Both ankles and the waist of our humanoid tilt two ways about a small cross. One design should serve all three places, which makes 300 a year.

The pitch axis runs along x through the datum. The roll axis runs along y, 17 mm lower. Each has an 8 mm pin in flanged bushes: 10 mm outside, 7.5 long overall, with a flange of 15 x 1 that faces outward.

Along x the cross stands between fork faces at x = ±13, and along y between lugs at y = ±20. At the waist the fork's own faces are at x = ±13.5, and a shim ring on each side, nominally 0.5 mm thick and chosen at assembly, fills the difference. Let it have 0.2 mm of end play in each, flanges included. The plate under it lies 14.5 mm below the roll axis. It pitches from -30 to 50 degrees and rolls 30 each way.

The hardest load is at the waist: 90 N·m of twist about the vertical.

The gaps fix the lengths. Less two flanges and the play, the block is 23.8 mm along x and 37.8 along y. What remains to choose is how much metal stands round the bores.

Twist loads the short pitch pin most. Its bushes' middles are 18.3 mm apart, so each takes 90 / 0.0183 = 4.9 kN. Over 8 x 7.5 mm that is 82 MPa, which a lined bronze bush bears.

I give both bores a 9 mm outer radius, which leaves a 4 mm wall round the pressed-in bushes and 7 mm of metal between the two bores. The rounded ends also let fork and plate swing past: the underside stays 5.5 mm off the plate at any roll. A 3.5 mm fillet joins the upper boss to the lower block.

It is milled from 7075-T6 and anodised. Each bore goes straight through, so its two bushes line up.

CAD program (CadQuery, mm):

```python
"""Joint cross."""

import math
import cadquery as cq

CROSS_DROP = 17  # from the pitch axis to the roll axis of ankle and waist
END_PLAY = 0.2
BUSH = (10, 15, 7.5, 1)
FORK_GAP = 13
LUG_GAP = 20
BOSS_R = 9
FILLET_R = 3.5

wide, long, shoulder = FORK_GAP - BUSH[3] - END_PLAY / 2, LUG_GAP - BUSH[3] - END_PLAY / 2, BOSS_R - CROSS_DROP

# Side view: the upper boss on the shoulders of the lower barrel
side = (
    cq.Workplane("YZ")
    .moveTo(-long, -CROSS_DROP - 2 * BOSS_R)
    .lineTo(long, -CROSS_DROP - 2 * BOSS_R)
    .lineTo(long, shoulder)
    .lineTo(BOSS_R + FILLET_R, shoulder)
    .tangentArcPoint((BOSS_R, shoulder + FILLET_R), relative=False)
    .lineTo(BOSS_R, 0)
    .threePointArc((0, BOSS_R), (-BOSS_R, 0))
    .lineTo(-BOSS_R, shoulder + FILLET_R)
    .tangentArcPoint((-BOSS_R - FILLET_R, shoulder), relative=False)
    .lineTo(-long, shoulder)
    .close()
    .extrude(wide, both=True)
)

# Front view: flanks run from the shoulders tangent to the round underside
flank = math.atan2(BOSS_R, wide) - math.acos(BOSS_R / math.hypot(wide, BOSS_R))
flank_x, flank_z = BOSS_R * math.cos(flank), -CROSS_DROP + BOSS_R * math.sin(flank)
front = (
    cq.Workplane("XZ")
    .moveTo(-flank_x, flank_z)
    .threePointArc((0, -CROSS_DROP - BOSS_R), (flank_x, flank_z))
    .lineTo(wide, shoulder)
    .lineTo(wide, 2 * BOSS_R)
    .lineTo(-wide, 2 * BOSS_R)
    .lineTo(-wide, shoulder)
    .close()
    .extrude(long, both=True)
)

# Bores for the two crossing axes
pitch_bore = cq.Workplane("YZ").circle(BUSH[0] / 2).extrude(wide, both=True)
roll_bore = cq.Workplane("XZ").center(0, -CROSS_DROP).circle(BUSH[0] / 2).extrude(long, both=True)

result = side.intersect(front).cut(pitch_bore).cut(roll_bore)
```
